The pod joins a drone's rotor motor to its arm. Origin where the rotor's axis crosses the arm's; x outward, z up, mm.

- Arm tube: 30 outside, coming from −x and ending at x = −56, with a 3.4 cross hole along y at x = −66. The controller's leads come through the tube.
- Motor: a 38 base on z = 7, with four M3 threads on a 30 circle at 45°. A 9.5 mm screw head hangs from its centre to z = 4.7. Round it the lower bearing's preload spring, 15.6 inside and 18.6 outside, stands on the pod at z = 7. The bell, 72 across, turns from z = 8 upward.
- Motor leads come down at y = ±26.5.
- Speed controller: 54 × 32 × 13.5, under the motor; it needs cooling. The middle 30 of its length is recessed 2.5 at the top, for the heads of the motor's screws.
- Lamp: 28 wide, 16 high, from x = 41 outward, its top at z = 0.
- Bottom cover: M3 screws from below at (±21.5, ±26), joint at z = −7.
- Loads: 118 N up, 3 N·m about the rotor's axis.
- The rotor must stay upright on the arm.
- 300 a year.

One block of 6061-T6 holds tube, motor and controller in line, and draws the controller's heat into the propeller's wind. Milling suits 300 a year, and the tube's socket is bored while the block is still solid.

The motor stands on a 2.5 mm deck. Below it, a bay with 1.6 mm walls takes the controller, which lies against the deck. Two 28 × 11 mm windows let the motor's leads and cooling air through, and a 15 mm hole clears the shaft's screw. Four columns in the bay are tapped for the cover.

The socket is 30.15 mm wide and takes 48 mm of tube. A 1.5 mm slit and four M3 screws through side ears clamp the first 28 mm; the last 20 mm is a closed ring that only guides the tube. Friction alone could let the pod turn, so a key screw's tip stands in the tube's cross hole.

The model, in build123d:

```python
"""Pod."""

import math
from build123d import *

PITCH = {2: 0.4, 2.5: 0.45, 3: 0.5, 4: 0.7, 5: 0.8}
CLEAR = {2: 2.4, 2.5: 2.9, 3: 3.4, 4: 4.5, 5: 5.3}
LEAD_IN = 0.5
SLEEVE_D = 35
POD_R, POD_H, POD_DECK, POD_WALL, NECK_W, NECK_BLEND = 39, 7, 2.5, 1.6, 21, 25
POD_BACK, POD_SEAT, SLEEVE_END, POD_WAY_END, POD_WAY_D, POD_BORE = -104, -56, -46, -48, 24, 30.15
NOSE_X, NOSE_W, POD_CORNER, SLEEVE_FILLET, SHAFT_WAY_D = 51, 16, 3.2, 3, 15
DECK_WINDOW = (28, 11, 26.5)  # length, width and offset of the windows for air and the phase leads
EAR_END, EAR_W, SLIT_W, SLIT_END, POD_KEY = -88, 25, 1.5, -76, -66
CLAMP_SCREWS = [(x, y) for x in (-100, -92) for y in (21.7, -21.7)]
BELLY_SCREWS = [(x, y) for x in (21.5, -21.5) for y in (26, -26)]
BELLY_THREAD = 7
NECK_FLUTE, NECK_FLUTE_SIZE = (-76, -58), (25, 2, 6)  # its cutter's end centres; diameter, depth and height
LAMP_X = 41
LAMP_TOP = 0
BASE_PCD = 30
MOTOR_SCREWS = [(BASE_PCD / 2 * math.cos(a), BASE_PCD / 2 * math.sin(a)) for a in map(math.radians, (45, 135, 225, 315))]


def polar(r, angle):
    return r * math.cos(math.radians(angle)), r * math.sin(math.radians(angle))


def facing(at, way):
    """A location whose z axis points that way."""
    return Plane(at, z_dir=way).location


class Bore(BasePartObject):
    """A plain hole that runs down from each location."""

    def __init__(self, d, depth):
        super().__init__(Solid.make_cylinder(d / 2, depth, Plane((0, 0, -depth))), mode=Mode.SUBTRACT)


class Socket(BasePartObject):
    """A bore with a lead-in chamfer, which runs down from each location."""

    def __init__(self, d, depth):
        hole = Solid.make_cylinder(d / 2, depth, Plane((0, 0, -depth))) + Solid.make_cone(d / 2, d / 2 + LEAD_IN, LEAD_IN, Plane((0, 0, -LEAD_IN)))
        super().__init__(hole, mode=Mode.SUBTRACT)


class TappedHole(BasePartObject):
    """A blind thread that runs down from each location, with two more pitches of its tap drill."""

    def __init__(self, d, depth):
        pilot = depth + 2 * PITCH[d]
        hole = Solid.make_cylinder(d / 2, depth, Plane((0, 0, -depth))) + Solid.make_cylinder((d - PITCH[d]) / 2, pilot, Plane((0, 0, -pilot)))
        super().__init__(hole, mode=Mode.SUBTRACT)


def pod_plan(z, head, neck, nose_x, nose_w, back=EAR_END):
    """The pod from above: a neck that blends into the round head, and a nose for the lamp."""
    centre = Vector(-math.sqrt((head + NECK_BLEND) ** 2 - (neck + NECK_BLEND) ** 2), neck + NECK_BLEND)
    blend = centre * (head / (head + NECK_BLEND))
    cheek = polar(head, math.degrees(math.atan2(nose_w, nose_x) + math.acos(head / math.hypot(nose_x, nose_w))))
    with BuildSketch(Plane.XY.offset(z)) as plan:
        with BuildLine():
            for s in (1, -1):
                Line((back, s * neck), (centre.X, s * neck))
                RadiusArc((centre.X, s * neck), (blend.X, s * blend.Y), -s * NECK_BLEND)
                RadiusArc((blend.X, s * blend.Y), (cheek[0], s * cheek[1]), s * head)
                Line((cheek[0], s * cheek[1]), (nose_x, s * nose_w))
            Line((nose_x, nose_w), (nose_x, -nose_w))
            Line((back, neck), (back, -neck))
        make_face()
    return plan.sketch


def pod_outline():
    with BuildSketch() as plan:
        add(pod_plan(0, POD_R, NECK_W, NOSE_X, NOSE_W))
        with Locations((POD_BACK, 0)):
            Rectangle(EAR_END - POD_BACK, 2 * EAR_W, align=(Align.MIN, Align.CENTER))
        fillet([v for v in plan.vertices() if v.X > NOSE_X - 1 or (abs(v.X - EAR_END) < 0.1 and abs(v.Y) < EAR_W - 1)], POD_CORNER)
    return plan.sketch


def sleeve_section():
    with BuildSketch() as sleeve:
        Circle(SLEEVE_D / 2)
        Rectangle(2 * NECK_W - 1, 2 * POD_H)
        fillet([v for v in sleeve.vertices() if abs(v.X) < SLEEVE_D / 2], SLEEVE_FILLET)
    return sleeve.sketch


def pod_bay():  # the controller's room
    with BuildSketch() as bay:
        add(pod_plan(0, POD_R - POD_WALL, NECK_W - POD_WALL, LAMP_X - POD_WALL, NOSE_W + 1, POD_SEAT + 4))
        with Locations(*BELLY_SCREWS):
            Circle(4, mode=Mode.SUBTRACT)
        offset(amount=-POD_CORNER)
        offset(amount=POD_CORNER)  # rounds every corner for the cutter
    return bay.sketch


def deck_windows():
    with BuildSketch() as windows:
        with Locations((0, DECK_WINDOW[2]), (0, -DECK_WINDOW[2])):
            SlotOverall(*DECK_WINDOW[:2])
    return windows.sketch


FLUTE_FLOOR = NECK_W - NECK_FLUTE_SIZE[1]
FLUTE_CENTRE = FLUTE_FLOOR + NECK_FLUTE_SIZE[0] / 2

with BuildPart() as pod:
    extrude(pod_outline(), POD_H, both=True)
    extrude(Plane.YZ.offset(POD_BACK) * sleeve_section(), SLEEVE_END - POD_BACK, (1, 0, 0))
    extrude(Plane.XY.offset(POD_H - POD_DECK) * pod_bay(), SLEEVE_D, (0, 0, -1), mode=Mode.SUBTRACT)
    extrude(deck_windows(), POD_H, (0, 0, 1), mode=Mode.SUBTRACT)
    with Locations((LAMP_X, 0, LAMP_TOP)):
        Box(30, 60, 20, align=(Align.MIN, Align.CENTER, Align.MAX), mode=Mode.SUBTRACT)
    with Locations(facing((POD_BACK, 0, 0), (-1, 0, 0))):  # socket for a 30 mm arm tube
        Socket(POD_BORE, POD_SEAT - POD_BACK)
        Bore(POD_WAY_D, POD_WAY_END - POD_BACK)
    with Locations((SLIT_END, 0, 0)):
        Box(40, 60, SLIT_W, align=(Align.MAX, Align.CENTER, Align.CENTER), mode=Mode.SUBTRACT)
    with BuildSketch():  # a flute along each side of the neck
        with Locations(*[(sum(NECK_FLUTE) / 2, side * FLUTE_CENTRE) for side in (1, -1)]):
            SlotCenterToCenter(NECK_FLUTE[1] - NECK_FLUTE[0], NECK_FLUTE_SIZE[0])
    extrude(amount=NECK_FLUTE_SIZE[2] / 2, both=True, mode=Mode.SUBTRACT)
    with Locations(*[(x, y, POD_H) for x, y in CLAMP_SCREWS]):
        Bore(CLEAR[3], POD_H)
        Bore(3, 2 * POD_H)
    with Locations(*[(x, y, POD_H) for x, y in MOTOR_SCREWS]):
        Bore(CLEAR[3], POD_H)
    with Locations((0, 0, POD_H)):
        Bore(SHAFT_WAY_D, POD_H)
    with Locations(*[facing((x, y, -POD_H), (0, 0, -1)) for x, y in BELLY_SCREWS]):
        TappedHole(3, BELLY_THREAD)
    with Locations(facing((POD_KEY, NECK_W, 0), (0, 1, 0))):  # this screw's tip stands in the tube, and keeps the rotor upright
        Bore(3, NECK_W)

result = pod.part
```
